Datum: centre of the scanning mirror in a laser welding head; x forward, z up.
- Holds the small motor that swings the mirror, and covers it.
- Motor body: 22 diameter, lying 62 to 132 from the datum on an axis that leans 7° forward of vertical. Its shaft and a 4 mm lead run below it, within 12 of that axis.
- Mates with a block 54 wide, on a flat face 16 from the datum. The face's normal points forward and 30° up. From the normal's foot the face runs 60 up the slope and 54 down.
- On that face: two M4 threads at ±11 across, 32 down; two 4 mm pins at ±20 across, 44 up, standing 5 out.
- The motor must be adjustable in turn and height, then locked.
- Spatter and fume; up to 3 g.
- 300 a year.

The mirror's aim depends on how the motor's bore lies to the mating face, so one solid block carries both. It is milled from 6061 plate, 50 thick, just inside the block's 54.

The motor sits in a reamed 22 bore that runs from 60 to 133. Below it the hole opens to 30, which clears the shaft and the lead. That leaves 14 of metal beside the motor and 10 beside the wider part. The top stays closed against fume.

Two M5 set screws from one side, at 78 and 112 along the axis, lock the motor once it is turned and slid to its place.

One pin meets a reamed hole and the other a slot 1.5 longer than it is wide, so the pins place the hood without fighting over their spacing. The two M4 screws bear 12 from the joint, at the bottom of deep counterbores. The side edges have 2 mm bevels. Two more M5 holes on the other side are spare threads, 6.5 long in blind holes 8 deep. It is tumbled.

The part in FreeCAD (millimetres):

```python
"""Head hood."""

import FreeCAD as App
import Part
from FreeCAD import Vector
from math import cos, radians, sin, tan

POINT = tan(radians(31))  # depth of a drill's point, by its radius
SLOT_PLAY = 1.5  # a dowel's slot is so much longer than it is wide

SADDLE = App.Placement(
    Vector(16 * cos(radians(30)), 0, 16 * sin(radians(30))),
    App.Rotation(Vector(0, 1, 0), Vector(-sin(radians(30)), 0, cos(radians(30))),
                 Vector(cos(radians(30)), 0, sin(radians(30))), "ZXY"))  # the face on which the hood meets the block
GALVO_AT = App.Placement(Vector(0, 0, 0), App.Rotation(Vector(0, 1, 0), 7))
SADDLE_WAY = SADDLE.Rotation.multVec(Vector(0, 0, 1))
GALVO_WAY = GALVO_AT.Rotation.multVec(Vector(0, 0, 1))

HOOD_HALF = 25
HOOD = [SADDLE.multVec(Vector(0, 60, 0)), SADDLE.multVec(Vector(0, -54, 0)),
        Vector(48, 0, SADDLE.multVec(Vector(0, -54, 0)).z), Vector(73, 0, 153), Vector(-5, 0, 169)]
HOOD_SPOTS = [(-11, -32), (11, -32)]
HOOD_DOWELS = [(-20, 44), (20, 44)]
GALVO_R, GALVO_FROM, GALVO_TO = 11, 62, 132


def drilled(r, depth, start, way):
    """A blind hole that ends in a drill's point."""
    return [Part.makeCylinder(r, depth, start, way),
            Part.makeCone(r, 0, r * POINT, start + way * depth, way)]


def slot(u, v, r, depth):
    """A milled slot in the saddle face, long way across the hood."""
    a, b = u - SLOT_PLAY / 2, u + SLOT_PLAY / 2
    wire = Part.Wire([
        Part.LineSegment(Vector(a, v - r, 0), Vector(b, v - r, 0)).toShape(),
        Part.Arc(Vector(b, v - r, 0), Vector(b + r, v, 0), Vector(b, v + r, 0)).toShape(),
        Part.LineSegment(Vector(b, v + r, 0), Vector(a, v + r, 0)).toShape(),
        Part.Arc(Vector(a, v + r, 0), Vector(a - r, v, 0), Vector(a, v - r, 0)).toShape(),
    ])
    return Part.Face(wire).extrude(Vector(0, 0, depth)).transformed(SADDLE.toMatrix())


# side view, as thick as twice HOOD_HALF, with both rims bevelled
profile = Part.Face(Part.makePolygon(HOOD + HOOD[:1]))
profile.translate(Vector(0, -HOOD_HALF, 0))
hood = profile.extrude(Vector(0, 2 * HOOD_HALF, 0))
for corner, radius in ((HOOD[3], 16), (HOOD[4], 10)):
    hood = hood.makeFillet(radius, [e for e in hood.Edges if e.CenterOfMass.distanceToPoint(corner) < 1e-3])
hood = hood.makeChamfer(2, [e for e in hood.Edges if abs(abs(e.CenterOfMass.y) - HOOD_HALF) < 1e-4])

cutters = []

# the galvo's bore; a large reamer leaves a step above the drill's cone
cutters.append(Part.makeCylinder(15, GALVO_FROM + 3, GALVO_WAY * -5, GALVO_WAY))
cutters.append(Part.makeCylinder(GALVO_R, GALVO_TO - GALVO_FROM + 2.5, GALVO_WAY * (GALVO_FROM - 2), GALVO_WAY))
cutters += drilled(GALVO_R - 0.25, GALVO_TO - GALVO_FROM + 3, GALVO_WAY * (GALVO_FROM - 2), GALVO_WAY)

# M4 screw holes, whose heads bear 12 mm above the saddle
for u, v in HOOD_SPOTS:
    cutters.append(Part.makeCylinder(4.5 / 2, 13, SADDLE.multVec(Vector(u, v, -0.5)), SADDLE_WAY))
    cutters.append(Part.makeCylinder(7.5 / 2, 32.01, SADDLE.multVec(Vector(u, v, 12)), SADDLE_WAY))

# seats for the mating block's 4 mm pins: a reamed hole, and a slot that points at it
cutters += drilled(2, 7, SADDLE.multVec(Vector(*HOOD_DOWELS[0], 0)), SADDLE_WAY)
cutters.append(slot(*HOOD_DOWELS[1], 2, 7))

# M5 clamping screws, through to the galvo's bore
for z in (78, 112):
    at = GALVO_WAY * z
    cutters.append(Part.makeCylinder(2.5, HOOD_HALF - GALVO_R + 1.01, Vector(at.x, HOOD_HALF, at.z), Vector(0, -1, 0)))

# M5 ports
for v in (26, -9):
    at = SADDLE.multVec(Vector(0, v, 10))
    start = Vector(at.x, -HOOD_HALF, at.z)
    cutters.append(Part.makeCylinder(2.5, 6.5, start, Vector(0, 1, 0)))
    cutters += drilled(4.2 / 2, 8, start, Vector(0, 1, 0))

for cutter in cutters:
    hood = hood.cut(cutter)

result = hood.removeSplitter()
Part.show(result)
```
